- Lower frame plate of a small racing quadcopter; joins four motors to a 42 mm wide body.
- Datum: upper face, midway between the four motors, nose towards −y, mm.
- Motors at (±90, ±67): base 25.4 across; M3 holes on circles of 16 and 19, at 45° to the arm; keep its 7 mm shaft clip clear.
- M3 posts: x ±17, y ±30.5 and ±72. Circuit boards: M3 at (±15.25, ±15.25).
- On each arm, 47 from the motor: a controller 32 × 18.
- Transmitter at (−8.7, 55): foot 10 × 22, corners R3, 1.5 below datum on a 1 mm pad. Its 6 × 6 plug hangs 2.4 lower at y 48, wired from the front.
- Two 3.5 mm leads side by side, tied down at (5, 38).
- Camera lens reaches y −83.5.
- 300 N up or down at any motor must leave no bend.
- Outdoor use; 300 a year; keep it light.

The 300 N push decides the section. I mill body and arms in one piece from 4 mm 7075-T6, so no joint can loosen, and anodise it.

The rear arms run straight; the front ones sweep by 31° to roots near the boards. Arms 24 mm wide carry the controllers and end in 32 mm pads under the motors.

Recesses 3 mm deep in the underside save about 38 g. Those in the arms taper from 17 to 8 mm wide towards the body, as the bending moment rises. The arms' worst section, 62 mm from a motor, has a modulus of 47 mm³: 300 × 62 / 47 = 396 MPa, against a yield of about 500.

The body's tail runs back past the arms for the same push. With the plate held at its centre line, a push on the rear right motor crosses the transmitter's seat 81 mm from that motor. A tail level with the arms, at y 79, would leave 12.9 mm of full thickness and 13.6 mm of 1.5 mm floor there, with a modulus of 41 mm³: 300 × 81 / 41 = 593 MPa, about a fifth over yield. At y 88 the full thickness is 21.9 mm wide and the modulus 65 mm³: 300 × 81 / 65 = 374 MPa, for about 4 g. The tail blends into the arms at R6, which starts 63 mm from the motor, where the controller and the tape round it end.

The transmitter drops into a seat 2.5 mm deep with 0.1 mm play all round. A slot 7 mm wide, cut right through, takes its plug and wires. Two holes beside the battery leads take their tie. The nose runs to y −93, ahead of the lens. Window corners of R3 suit a 6 mm cutter.

CAD program (build123d, mm):

```python
"""Bottom plate. Drawn from its underside at z = 0, so the brief's datum, the upper face, is at z = 4; x and y are as in the brief."""

from math import asin, cos, degrees, radians, sin
from build123d import *

SIDES = (-1, 1)
M3_CLEAR = 3.2
HEAD_H = 1.65
BOTTOM_T = 4
DECK = HEAD_H + BOTTOM_T  # height of the upper face above the ground when the craft rests on its screw heads; the plate here is drawn from z = 0
BODY_W, NOSE_Y, NOSE_R = 42, -93, 5
BODY_TAIL_Y, BODY_TAIL_R, TAIL_BLEND_R = 88, 2, 6  # runs past the arms to stiffen the body beside the transmitter's seat; the blends start where the controllers' tape ends
MOTOR_X, MOTOR_Y = 90, 67
FRONT_SWEEP = 31
ARM_W, PAD_D = 24, 32
PAD_REACH, NECK_AT, PAD_BLEND, NECK_BLEND = 10, 26, 30, 12  # along the arm from the motor
CROTCH_R, WAIST_FRONT_R, WAIST_REAR_R = 5, 40, 15  # where the arms meet the body
ARMS = [(-MOTOR_X, -MOTOR_Y, FRONT_SWEEP), (MOTOR_X, -MOTOR_Y, 180 - FRONT_SWEEP), (-MOTOR_X, MOTOR_Y, 0), (MOTOR_X, MOTOR_Y, 180)]
FOOT_SPANS, FOOT_TURN = (16, 19), 45  # 16 x 19 M3 motor foot, turned so that the leads run along the arm
SHAFT_HOLE = 8  # clears the E-clip
STACK_WINDOW = 22
RELIEF_W, RELIEF_Y = 7, (33, 52.5)  # for the transmitter's connector
WINDOW_R = 3
RECESS_DEPTH = 3
ARM_RECESS = [(23, 8.5), (62, 4)]  # its ends: place along the arm, radius
BODY_RECESS_W, BODY_RECESSES = 27, [(-89, -37), (19, 42)]  # from y to y
POST_X, POST_ROWS = 17, (-72, -30.5, 30.5, 72)
POSTS = [(side * POST_X, y) for y in POST_ROWS for side in SIDES]
SMA_X = -8.7
SMA_Y = 55
STACK_PITCH = 30.5
STACK = [(sx * STACK_PITCH / 2, sy * STACK_PITCH / 2) for sx in SIDES for sy in SIDES]
VTX_T, VTX_W, VTX_R = 10, 22, 3
VTX_SEAT_DEPTH, VTX_SEAT_PLAY = 2.5, 0.1
TIE_T = 1
LEAD_D = 3.5
LEAD_TIE_X, LEAD_TIE_Y = 5, 38  # a tie through the bottom plate takes the pull off the solder pads
LEAD_TIE_HOLES = [(LEAD_TIE_X + side * (LEAD_D + TIE_T - 0.1), LEAD_TIE_Y) for side in SIDES]


def foot_holes():
    """The motor foot's four holes; x runs along the arm."""
    return [tuple(Vector(span / 2, 0).rotate(Axis.Z, FOOT_TURN + 90 * k))[:2] for k, span in enumerate(FOOT_SPANS * 2)]


def on_arm(arm, along=0, z=DECK):
    x, y, heading = arm
    return Location((x, y, z), (0, 0, heading)) * Location((along, 0, 0))


def nearest(sketch, x, y):
    return sketch.vertices().sort_by_distance((x, y, 0))[0]


def arm_outline():
    with BuildSketch() as arm:
        edge = [(0, PAD_D / 2), (PAD_REACH, PAD_D / 2), (NECK_AT, ARM_W / 2), (MOTOR_X + ARM_W / 2, ARM_W / 2)]
        Polygon(*edge, *[(x, -y) for x, y in reversed(edge)], align=None)
        fillet(arm.vertices().group_by(Axis.X)[1], PAD_BLEND)
        fillet([nearest(arm, NECK_AT, side * ARM_W / 2) for side in SIDES], NECK_BLEND)
        Circle(PAD_D / 2)
    return arm.sketch


def bottom_plate_outline():
    half, arm_rear = BODY_W / 2, MOTOR_Y + ARM_W / 2
    root_y = -MOTOR_Y + (MOTOR_X - half) * sin(radians(FRONT_SWEEP)) / cos(radians(FRONT_SWEEP))
    root_half = ARM_W / 2 / cos(radians(FRONT_SWEEP))
    arm = arm_outline()
    with BuildSketch() as plate:
        with Locations((0, (NOSE_Y + BODY_TAIL_Y) / 2)):
            Rectangle(BODY_W, BODY_TAIL_Y - NOSE_Y)
        with Locations(*[on_arm(a, z=0) for a in ARMS]):
            add(arm)
        for y, radius in ((NOSE_Y, NOSE_R), (root_y - root_half, CROTCH_R), (root_y + root_half, WAIST_FRONT_R), (arm_rear - ARM_W, WAIST_REAR_R), (arm_rear, TAIL_BLEND_R), (BODY_TAIL_Y, BODY_TAIL_R)):
            fillet([nearest(plate, side * half, y) for side in SIDES], radius)
        RectangleRounded(STACK_WINDOW, STACK_WINDOW, WINDOW_R, mode=Mode.SUBTRACT)
        with Locations((SMA_X, sum(RELIEF_Y) / 2)):
            RectangleRounded(RELIEF_W, RELIEF_Y[1] - RELIEF_Y[0], WINDOW_R, mode=Mode.SUBTRACT)
    return plate.sketch


def recess_outlines():
    (wide_at, wide), (narrow_at, narrow) = ARM_RECESS
    spoke = Vector(0, 1).rotate(Axis.Z, -degrees(asin((wide - narrow) / (narrow_at - wide_at))))
    a, b = Vector(wide_at, 0) + spoke * wide, Vector(narrow_at, 0) + spoke * narrow
    with BuildSketch() as drop:
        with BuildLine():
            Line(a, b)
            ThreePointArc(b, (narrow_at + narrow, 0), (b.X, -b.Y))
            Line((b.X, -b.Y), (a.X, -a.Y))
            ThreePointArc((a.X, -a.Y), (wide_at - wide, 0), a)
        make_face()
    with BuildSketch() as recesses:
        with Locations(*[on_arm(arm, z=0) for arm in ARMS]):
            add(drop.sketch)
        for y0, y1 in BODY_RECESSES:
            with Locations((0, (y0 + y1) / 2)):
                RectangleRounded(BODY_RECESS_W, y1 - y0, WINDOW_R)
    return recesses.sketch


def transmitter_seat_outline():
    with BuildSketch() as seat:
        with Locations((SMA_X, SMA_Y)):
            RectangleRounded(VTX_T + 2 * VTX_SEAT_PLAY, VTX_W + 2 * VTX_SEAT_PLAY, VTX_R + VTX_SEAT_PLAY)
    return seat.sketch


outline, recesses, seat = bottom_plate_outline(), recess_outlines(), transmitter_seat_outline()
with BuildPart() as plate:
    extrude(outline, amount=BOTTOM_T, dir=(0, 0, 1))
    extrude(recesses, amount=RECESS_DEPTH, dir=(0, 0, 1), mode=Mode.SUBTRACT)
    with BuildSketch(Plane.XY.offset(BOTTOM_T)):
        add(seat)
    extrude(amount=-VTX_SEAT_DEPTH, mode=Mode.SUBTRACT)
    with Locations(*POSTS, *STACK, *LEAD_TIE_HOLES):
        Hole(M3_CLEAR / 2)
    with Locations(*[on_arm(a, z=0) for a in ARMS]):
        Hole(SHAFT_HOLE / 2)
        with Locations(*foot_holes()):
            Hole(M3_CLEAR / 2)

result = plate.part
```
